Two of these pinions work in each small servo, so 50,000 are needed a year. Each turns on a fixed 1.5 mm m6 pin between thrust faces 5.0 mm apart, carries a pressed-on wheel up to 1.5 mm wide, and drives a module 0.3 wheel of shift −0.4. In one place that wheel has 46 teeth at 8.4 mm; in the other it has 50 teeth at 9.0 mm and lies from 0.4 to 2.7 mm above the nearer thrust face. The heavier duty is 0.16 N·m at stall and the faster one about 4,200 rpm, both in grease. Bores this small cannot be ground in-house.

Both centre distances work out at 10 teeth of module 0.3, so one part serves both places. A shift of +0.4 all but removes the undercut and lifts the root to 2.49 mm. Round a 1.53 mm bore that leaves 0.48 mm of wall.

The wider driven wheel sets the tooth length: 2.8 mm, starting behind a 0.15 mm collar. The next 1.5 mm of the teeth is turned down to 3.2 mm and forms a toothed seat for the wheel, which carries the torque without a key. A 2.4 mm collar finishes the length at 4.75 mm, with 0.25 mm of end play.

At 0.16 N·m the teeth see about 107 N on a 1.5 mm radius, so I use 16MnCr5, turned, hobbed and case-hardened. The bore is reamed soft to +0.017/0. It can shift in hardening, so it must be lapped outside or tried on a pin.

CAD program (CadQuery, mm):

```python
"""Small pinion."""

import math
import cadquery as cq

LEAD_IN = 0.3
CEILING_Z = 11.7  # the front cover's bosses for the gear pins, and their ribs
DECK_Z = 6.1  # gear deck over the motor
STAGES = [
    (0.3, 9, 33, 0.45),  # 0.3 is the finest hob
    (0.3, 10, 46, 0.4),
    (0.3, 10, 50, 0.4),
    (0.4, 11, 45, 0.45),
]
PINIONS = [(m, pinion, shift) for m, pinion, wheel, shift in STAGES]
PRESSURE_ANGLE = 20
ROOT_ROUND = 0.33  # in modules
BACKLASH = 0.008  # off each tooth; 0.14 degrees at the output, and 0.33 with the play on the pins
WHEEL_WIDTHS = [1.2, 1.5, 2.3, 4.3]
SEAT_TAPER = 0.15
SMALL_PIN = {"d": 1.5, "play": 0.03, "deck_z": DECK_Z}
THRUST_H = 0.3
END_PLAY = 0.25  # twice what its sizes can stray together
COLLAR_L, BORE_MOUTH = 0.15, 0.1
SMALL_PINION = {"gear": PINIONS[1], "pin": SMALL_PIN, "teeth_l": 2.8, "seat_d": 3.2, "seat_l": WHEEL_WIDTHS[1], "collar_d": 2.4}
HUB_D = 6.6


def polar(radius, degrees):
    return radius * math.cos(math.radians(degrees)), radius * math.sin(math.radians(degrees))


def tip_d(gear):
    module, teeth, shift = gear
    return module * (teeth + 2 + 2 * shift)


def root_d(gear):
    module, teeth, shift = gear
    return module * (teeth - 2.5 + 2 * shift)


def flank(gear, inner_d, outer_d):
    """Radius and half the tooth's angle along one involute flank, which is radial inside the base circle."""
    module, teeth, shift = gear
    pressure = math.radians(PRESSURE_ANGLE)
    base = module * teeth / 2 * math.cos(pressure)
    at_base = (math.pi / 2 + 2 * shift * math.tan(pressure) - BACKLASH / module) / teeth + math.tan(pressure) - pressure
    last = math.sqrt((outer_d / 2 / base) ** 2 - 1)
    rolls = [last * k / 4 for k in range(5)]
    involute = [(base * math.hypot(1, roll), math.degrees(at_base - roll + math.atan(roll))) for roll in rolls]
    return [(inner_d / 2, math.degrees(at_base))] + involute


def toothed(gear, z):
    """The outline of a spur gear with round roots, a tooth on +X."""
    module, teeth, _ = gear
    root = root_d(gear)
    side = flank(gear, root + 2 * ROOT_ROUND * module, tip_d(gear))
    (foot_r, foot), (tip, _), pitch = side[0], side[-1], 360 / teeth
    outline = cq.Workplane("XY", origin=(0, 0, z)).moveTo(*polar(foot_r, -foot))
    for k in range(teeth):
        turn = k * pitch
        rising = [polar(r, turn - half) for r, half in side]
        falling = [polar(r, turn + half) for r, half in reversed(side)]
        outline = (
            outline.lineTo(*rising[1])
            .spline(rising[2:], includeCurrent=True)
            .threePointArc(polar(tip, turn), falling[0])
            .spline(falling[1:5], includeCurrent=True)
            .lineTo(*falling[5])
            .threePointArc(polar(root / 2, turn + pitch / 2), polar(foot_r, turn + pitch - foot))
        )
    return outline.close()


def pinion_length(pinion):
    return CEILING_Z - pinion["pin"]["deck_z"] - 2 * THRUST_H - END_PLAY


def turned(profile):
    """A solid of revolution about Z from (diameter, z) corners."""
    return (
        cq.Workplane("XZ")
        .polyline([(d / 2, z) for d, z in profile])
        .close()
        .revolve(360, (0, 0, 0), (0, 1, 0))
    )


pinion = SMALL_PINION

seat = pinion["seat_d"]
step = COLLAR_L + pinion["teeth_l"]
end = step + pinion["seat_l"]
length = pinion_length(pinion)

# the wheel's seat, its shoulder and its lead-in
wheel_seat = turned([(seat, step), (seat, end - LEAD_IN), (seat - 2 * SEAT_TAPER, end), (HUB_D, end), (HUB_D, step)])

result = (
    toothed(pinion["gear"], COLLAR_L)
    .extrude(end - COLLAR_L)
    .cut(wheel_seat)
    .union(cq.Workplane("XY").circle(pinion["collar_d"] / 2).extrude(length))
    .faces(">Z")
    .workplane(origin=(0, 0, length))
    .hole(pinion["pin"]["d"] + pinion["pin"]["play"])
    .faces("<Z or >Z")
    .edges(cq.selectors.RadiusNthSelector(0))
    .chamfer(BORE_MOUTH)
)
```
